Above the lower bearing of our spin coater's vertical spindle sits a shaft seal with solvent behind it. When the seal wears, photoresist, PGMEA or isopropanol creeps down the shaft. This part has to throw it into a gutter before it reaches the bearing.

Measure up from the top of the bearing's inner ring, which is 18.4 mm across. The shaft there is 12 mm. At 5 mm it steps out to a 17 mm shoulder, and a lock nut below the bearing clamps bearing and part against that shoulder. The housing's bore is 27 mm, and the part goes in through it from below. The gutter is 30 mm in diameter and runs from 2.5 to 5.5 mm. The seal's case begins at 6 mm.

Top speed is 6,000 rpm, and the wafer chuck on the same spindle may run out by only 0.02 mm. Make it for 100 machines a year, one in each.

This ring is a spacer as well as a thrower: the full clamping force of the lock nut passes through it. Faces out of parallel would bend the spindle as the nut is tightened, and the chuck would run out. So it is turned from 304, which resists the solvents, and its ends are lapped parallel within 0.005 mm.

It is 5 mm high, as the space between bearing and shoulder demands. The lower 3 mm is a 17 mm hub, which stays on the bearing's inner ring. The upper 2 mm is a 25 mm disc, level with the gutter. The disc passes the 27 mm bore with 1 mm to spare all round, and stands 4 mm out from the shoulder, so liquid has to cross it. At its edge the liquid feels 0.0125 m × 628² = 4,900 m/s² and flies off.

The 12.1 mm bore slides on easily. The 0.05 mm that this lets it sit off centre matters little: 0.0086 kg × 0.00005 m × 628² = 0.17 N.

The model, in build123d:

```python
"""Slinger. It throws what passes a worn seal clear of the lower bearing. The lock nut clamps it between that bearing and the spindle's land."""

from build123d import *

BEARING_W = 10
LOWER_BEARING_Z = 2
SEAL_BORE = 17
SLINGER_D = 25
SLINGER_T = 2
SLINGER_BORE = 12.1
WEEP_Z = 16
SLINGER_Z = LOWER_BEARING_Z + BEARING_W
LAND_Z = WEEP_Z + SLINGER_T / 2
SLINGER_H = LAND_Z - SLINGER_Z


def half_section(*points):
    """The half section of a round piece, as (radius, height)."""
    return Face(Wire.make_polygon([(r, 0, z) for r, z in points]))


def land(r, low, high, below=0, above=0, slope=1):
    """One diameter of a turned outline, with a chamfer below and above: negative in a bore, and slope times as long as deep."""
    start = [(r - below, low), (r, low + abs(below) * slope)] if below else [(r, low)]
    finish = [(r, high - abs(above) * slope), (r - above, high)] if above else [(r, high)]
    return start + finish


def turned_section(outside, inside=None):
    return half_section(*outside, *reversed(inside or [(0, outside[0][1]), (0, outside[-1][1])]))


SLINGER_OUTSIDE = [*land(SEAL_BORE / 2, 0, SLINGER_H - SLINGER_T), *land(SLINGER_D / 2, SLINGER_H - SLINGER_T, SLINGER_H)]
SLINGER_INSIDE = land(SLINGER_BORE / 2, 0, SLINGER_H)

with BuildPart() as slinger:
    revolve(turned_section(SLINGER_OUTSIDE, SLINGER_INSIDE), Axis.Z)

result = slinger.part
```
